Fourteen magnets turn round the outside of a motor's stator. Your part closes the magnetic circuit behind them, spaces them evenly and holds them in at speed.

It is glued into an aluminium shell with a 26.8 mm bore, against a ledge 8.75 mm above the shell's lower edge. The magnets are arcs of 19 degrees, 1 mm thick and 7.5 mm high, with an inner radius of 11.2 mm. Their tops also stop on that ledge. The stator inside is 22 mm in diameter, so the magnets' radius can't move.

Each magnet weighs 0.22 g and carries about 1 T. The top speed is 52,900 rpm. The finished rotor is balanced with putty and needs a place for it at the lower end. Quantity: 12,000 a year.

It has to be iron, and mild steel S235 carries enough flux. The ring is turned from tube to 26.76 mm, which leaves 0.02 mm a side for glue.

Fourteen straight grooves, 19.4 degrees wide and 0.3 mm deep, are broached through the 23.8 mm bore. They set the spacing without a jig.

Behind each groove 1.18 mm of steel remains. Half a magnet's flux turns each way: 1.9 mm x 1 T / 1.18 mm is about 1.6 T, near the most this steel takes well, so I go no thinner.

At top speed a magnet pushes outward with about 79 N. All fourteen load the ring to 17 MPa and its own mass adds 39, far below yield. The ring is 8.75 mm high, so 1.25 mm stands below the magnets for the putty.

CAD program (CadQuery, mm):

```python
"""Flux ring."""

from math import cos, radians, sin
import cadquery as cq

STATOR_Z = 6
STATOR_D = 22
STATOR_H = 7
AIR_GAP, GLUE = 0.2, 0.02
POLES, MAGNET_T, MAGNET_H, MAGNET_ARC = 14, 1, 7.5, 19
MAGNET_R = STATOR_D / 2 + AIR_GAP
MAGNET_Z = STATOR_Z + (STATOR_H - MAGNET_H) / 2
BELL_Z = 4.5
GROOVE_D, GROOVE_ARC = 2 * (MAGNET_R + MAGNET_T), MAGNET_ARC + 0.4  # each magnet lies in a groove of the flux ring
RING_BORE, RING_D, RING_H = GROOVE_D - 0.6, 26.8, MAGNET_Z + MAGNET_H - BELL_Z  # 1.2 mm of iron behind the magnets


def polar(r, angle):
    return r * cos(radians(angle)), r * sin(radians(angle))


def turned(profile):
    """A round piece from its half section: radius and height."""
    return cq.Workplane("XZ").polyline(profile).close().revolve(360, (0, 0), (0, 1))


r, bore, lead = RING_D / 2 - GLUE, RING_BORE / 2, 0.2
ring = turned([(bore, 0), (r, 0), (r, RING_H - lead), (r - lead, RING_H), (bore, RING_H)])
groove = (
    cq.Workplane("XY")
    .moveTo(*polar(bore - 1, -GROOVE_ARC / 2))
    .lineTo(*polar(GROOVE_D / 2, -GROOVE_ARC / 2))
    .threePointArc((GROOVE_D / 2, 0), polar(GROOVE_D / 2, GROOVE_ARC / 2))
    .lineTo(*polar(bore - 1, GROOVE_ARC / 2))
    .close()
    .extrude(RING_H)
)
for i in range(POLES):
    ring = ring.cut(groove.rotate((0, 0, 0), (0, 0, 1), i * 360 / POLES))

result = ring
```
